A lockable 5U server cover needs its outer skin, which faces the aisle and carries the lock. Positions are in mm from the middle of the front: x toward the latch end, y up, z toward the server.

- Fits a height of 221.45 and a gap of 446 between rack ears.
- Middle 240 x 170 at least 45% open to air.
- A 50 N hand on the middle leaves no dent.
- Plastic frame behind, with hand openings at |x| 183.5 to 211, |y| up to 103, which stay uncovered. It has 15 degree sloped seats about 14 back: at both ends (y ±31), on top (x ±60) and below (x ±110). 100 N outward passes through them.
- Lock at (147, 0): M12 barrel, flats 10.5 apart facing ±x; the skin takes the key's torque.
- Badge pegs, 2 across, at x 114 and 124, y 0.
- 20,000 a year, without a full-size die.

No die covers the whole front, so the plate is punched flat on a turret, folded on a brake and painted. It is 1 mm galvanised steel: the grille has no ribs, and the sheet alone bears the hand.

Slots of 6.2 x 3 mm at 7.45 x 4.4 mm pitch leave webs of 1.25 and 1.4 mm and open 53% where the pattern is full. They thin out toward the ends. Two more rows run over the top edge, which rises toward the server at 24 degrees.

The rim is 14 mm deep, 8.5 mm at the upper flares. Its corners stay open, so it folds from one notched blank. With 1 degree of spread it measures 220.5 mm at its highest.

Eight tabs, 12 mm wide, fold 15 degrees past square onto the frame's seats and need no screws. The lock hole is 12.2 mm with flats 10.7 mm apart, so the steel stops the barrel turning. The windows are 0.5 mm larger all round than the frame's openings.

The model, in CadQuery:

```python
"""Face plate."""

from math import cos, radians, sin, sqrt, tan
import cadquery as cq

WIDTH, HEIGHT, WAIST = 444, 220, 204
LIFT = 1.2  # the perforated waist lies this far above the middle of the ears
FLARE_X, FLARE = 192, 24  # where an ear starts to fall toward the waist, and its angle
BAND_LEAN = 24  # the top edge slopes up toward the server
DRAFT = 1
SHEET, FACE_DEPTH, FLARE_DEPTH = 1, 14, 8.5  # the grille has no ribs, so the sheet alone bears a hand's push
BEND_R, LEG_R = 0.8, 1
OUTER_R = BEND_R + SHEET
RELIEF, SEAM = 1, 0.25  # the rim is folded from a notched blank, so its corners are open
WINDOW_IN, WINDOW_OUT, WINDOW_H, WINDOW_R = 183, 211.5, 207, 3
WINDOW_BEVEL = (13, 7.5)
FOLD_W, FOLD_L, FOLD_OVER = 12, 2.5, 15  # tabs, clinched over the frame's wall so far past square
FOLD_TOP_X, FOLD_BOTTOM_X, FOLD_Y = 60, 110, 31
PLAIN, BAND = (DRAFT, FACE_DEPTH, []), (BAND_LEAN, FACE_DEPTH, [-FOLD_TOP_X, FOLD_TOP_X])
END_SIDES = [PLAIN, PLAIN, (DRAFT, FACE_DEPTH, [-FOLD_Y, FOLD_Y]), PLAIN, (BAND_LEAN, FLARE_DEPTH, [])]
SIDES = [*END_SIDES, BAND, *END_SIDES[::-1], (DRAFT, FACE_DEPTH, [-FOLD_BOTTOM_X, FOLD_BOTTOM_X])]
SLOT_L, SLOT_W, SLOT_END_R = 6.2, 3, 2
SLOT_PITCH, ROW_PITCH, COLUMNS, ROWS, STRIP_ROWS = 7.45, 4.4, 46, 45, 5
FRINGE = [  # the outer places of a row, from the end inward; it repeats every 18 rows
    "#..###.###.#", "..##..######", "...#.#######", "###.###.#.##", ".#.#..######", "#...#.######",
    ".##.##.#.###", "...#.#######", ".##..#####.#", "#..#########", "....##.#####", ".#.#.#######",
    "###.#.##.###", "....########", ".###.##.####", "##.#########", "...#.###.###", "..##.#######"]
EDGE_ROWS = {0: "#.####.###.#", 1: ".###.#######", 2: "..##########",
             42: ".##.##.#####", 43: "#..#.######.", 44: ".##..###.#.."}
LATCH_ROWS = {  # rows that differ at the latch end, round lock and badge
    3: "#.#.###.#.##", 4: "...#..######", 9: "...#########", 18: "...###.###.#", 20: "...#.#.#####",
    21: ".#.......###", 22: "....#....###", 23: "##.......###", 24: ".#..#...####", 25: "...#.##.####",
    27: "...#########", 36: "...###.###.#", 37: "..#..#######", 41: "....#.######", 43: "...#.######."}
BAND_ROWS = {-1: ROW_PITCH, -2: 2 * ROW_PITCH}  # rows on the sloping top edge, and how far they lie past its bend
LOCK_X = 147
LOCK_D = 12
LOCK_FLATS = 10.5
LOCK_FIT = 0.2
BADGE_X = 119
PEG_HOLE = 2.4
PEG_PITCH = 10
SLOPE = tan(radians(DRAFT))


def corners(out):
    """Corners of the face's outline, with each side moved outward by out(its lean). Side k starts at corner k."""
    def quarter(lean, lift):
        ear, waist = HEIGHT / 2 + out(DRAFT), WAIST / 2 + lift + out(lean)
        start = FLARE_X - out(lean) / sin(radians(FLARE))
        return [(start - (HEIGHT / 2 - y) / tan(radians(FLARE)), y) for y in (waist, ear)] + [(WIDTH / 2 + out(DRAFT), ear)]

    half = [(x, -y) for x, y in quarter(DRAFT, -LIFT)] + quarter(BAND_LEAN, LIFT)[::-1]
    return half + [(-x, y) for x, y in half[::-1]]


def rim(z, inset):
    """Corners of the outline at depth z, inset from the face's outer skin."""
    leaning = min(z, FACE_DEPTH)
    return corners(lambda lean: leaning * tan(radians(lean)) + (z - leaning) * SLOPE - inset / cos(radians(lean)))


def past(angle):
    """Where the sheet runs on along y, past a bend that starts on the x axis."""
    return cq.Location((0, 0, OUTER_R), (1, 0, 0), angle) * cq.Location((0, 0, -OUTER_R))


def rim_side(k):
    """A flange: the middle of its bend's start, with y outward; the bend's width and angle; the corners of its leg; its tabs."""
    (lean, depth, tabs), ends = SIDES[k], ((k + 1) % len(SIDES), k)
    starts = corners(lambda lean: -OUTER_R * tan(radians(45 - lean / 2)))
    a, b = (cq.Vector(*starts[corner]) for corner in ends)
    root, width = cq.Plane((a + b) / 2, b - a, (0, 0, 1)), (b - a).Length - 2 * RELIEF
    length = (depth - OUTER_R * (1 - sin(radians(lean)))) / cos(radians(lean))
    flare = min(abs(b.x - a.x), abs(b.y - a.y)) > 1

    def edge(corner, way, y):
        if abs(starts[corner][1]) < (HEIGHT + WAIST) / 4:  # in the flat a flare's leg would overlap the waist's, and is cut back
            return way * (width / 2 - (y * tan(radians(FLARE)) if flare else 0)), y
        z = (past(90 - lean) * cq.Location((0, y, SHEET))).toTuple()[0][2]
        mitre = rim(z, SHEET)[corner]
        reach = way * root.toLocalCoords(cq.Vector(*mitre)).x - SEAM
        return way * (min(reach, width / 2) if flare else reach), y  # ears and ends close the corners

    leg = [edge(ends[0], -1, 0), edge(ends[1], 1, 0), edge(ends[1], 1, length), edge(ends[0], -1, length)]
    return root.location, width, 90 - lean, leg, tabs


def leg_plan(leg):
    return cq.Sketch().polygon([*leg, leg[0]]).vertices(">Y").fillet(LEG_R)


def flange(width, angle, plan):
    """A bend that starts on the x axis, and the leg past it."""
    bend = (
        cq.Workplane("XZ")
        .rect(width, SHEET, centered=(True, False))
        .revolve(angle, (0, OUTER_R, 0), (1, OUTER_R, 0))
    )
    return bend.union(cq.Workplane(cq.Plane(past(angle))).placeSketch(plan).extrude(SHEET))


def tab_fold(angle):
    """How far the tab of a flange of this angle is folded."""
    return 180 - angle + FOLD_OVER


def tab_length(angle):
    return radians(tab_fold(angle)) * (BEND_R + SHEET / 2) + FOLD_L


def windows():
    (run, fall), top = WINDOW_BEVEL, WINDOW_H / 2
    half = [(WINDOW_IN, top - fall), (WINDOW_IN + run, top), (WINDOW_OUT, top)]
    return (
        cq.Workplane()
        .polyline(half + [(x, -y) for x, y in half[::-1]])
        .close()
        .extrude(SHEET)
        .edges("|Z")
        .fillet(WINDOW_R)
        .mirror("YZ", union=True)
    )


def slot_xs(row):
    """Where the slots of a row lie."""
    far = EDGE_ROWS.get(row, FRINGE[row % len(FRINGE)])
    count = COLUMNS - 1 + row % 2
    marks = LATCH_ROWS.get(row, far) + "#" * (count - 2 * len(far)) + far[::-1]
    return [((count - 1) / 2 - k) * SLOT_PITCH for k, mark in enumerate(marks) if mark == "#"]


def row_y(row):
    return LIFT + ((ROWS - 1) / 2 - row) * ROW_PITCH


def about(middle, width):
    return middle - width / 2, middle + width / 2


def vent_slot():
    end, y = SLOT_L / 2, SLOT_W / 2
    x = end - SLOT_END_R + sqrt(SLOT_END_R**2 - y**2)
    return (
        cq.Workplane()
        .moveTo(-x, -y)
        .lineTo(x, -y)
        .threePointArc((end, 0), (x, y))
        .lineTo(-x, y)
        .threePointArc((-end, 0), (-x, -y))
        .close()
    )


def lock_hole():
    r, x = (LOCK_D + LOCK_FIT) / 2, (LOCK_FLATS + LOCK_FIT) / 2
    y = sqrt(r**2 - x**2)
    return (
        cq.Workplane()
        .moveTo(x, -y)
        .lineTo(x, y)
        .threePointArc((0, r), (-x, y))
        .lineTo(-x, -y)
        .threePointArc((0, -r), (x, -y))
        .close()
    )


def vent_strip(rows):
    """The strip of the front that holds these rows, with its holes."""
    slot = vent_slot().val()
    holes = [slot.moved(cq.Location((x, row_y(row), 0))) for row in rows for x in slot_xs(row)]
    if ROWS // 2 in rows:
        holes += [cq.Wire.makeCircle(PEG_HOLE / 2, cq.Vector(x, 0, 0), cq.Vector(0, 0, 1))
                  for x in about(BADGE_X, PEG_PITCH)]
        holes += [lock_hole().val().moved(cq.Location((LOCK_X, 0, 0)))]  # the steel's flats take the torque of key and nut
    middle = (0, row_y(sum(rows) / len(rows)), 0)
    edge = cq.Workplane(origin=middle).rect(COLUMNS * SLOT_PITCH, len(rows) * ROW_PITCH).val()
    return cq.Solid.extrudeLinear(cq.Face.makeFromWires(edge, holes), cq.Vector(0, 0, SHEET))


folded = True

vents = [vent_strip(range(row, row + STRIP_ROWS)) for row in range(0, ROWS, STRIP_ROWS)]
sides = [rim_side(k) for k in range(len(SIDES))]
tab = cq.Sketch().push([(0, FOLD_L / 2)]).rect(FOLD_W, FOLD_L)

outline = [(root * cq.Location((x, 0, 0))).toTuple()[0][:2]
           for root, width, *_ in sides for x in about(0, -width)]
face = cq.Workplane().polyline(outline).close().extrude(SHEET).cut(windows())

for root, width, angle, leg, _ in sides:
    face = face.union(flange(width, angle, leg_plan(leg)).val().moved(root))

for root, _, angle, leg, tabs in sides:
    for x in tabs:
        if folded:
            fold = flange(FOLD_W, tab_fold(angle), tab)
        else:
            fold = cq.Workplane().box(FOLD_W, tab_length(angle), SHEET, centered=(True, False, False))
        face = face.union(fold.val().moved(root * past(angle) * cq.Location((x, leg[-1][1], 0))))

root, _, angle, *_ = sides[SIDES.index(BAND)]
slot = vent_slot().extrude(SHEET).val()
band_slots = (
    cq.Workplane(cq.Plane(root * past(angle)))
    .pushPoints([(x, y) for row, y in BAND_ROWS.items() for x in slot_xs(row)])
    .eachpoint(lambda place: slot.moved(place), True)
)
face = face.cut(band_slots)

# the perforated strips fill an opening in the front
opening = cq.Workplane(origin=(0, LIFT, 0)).rect(COLUMNS * SLOT_PITCH, ROWS * ROW_PITCH).extrude(SHEET)
face = face.cut(opening).union(cq.Workplane().newObject(vents), clean=False)

result = face
```
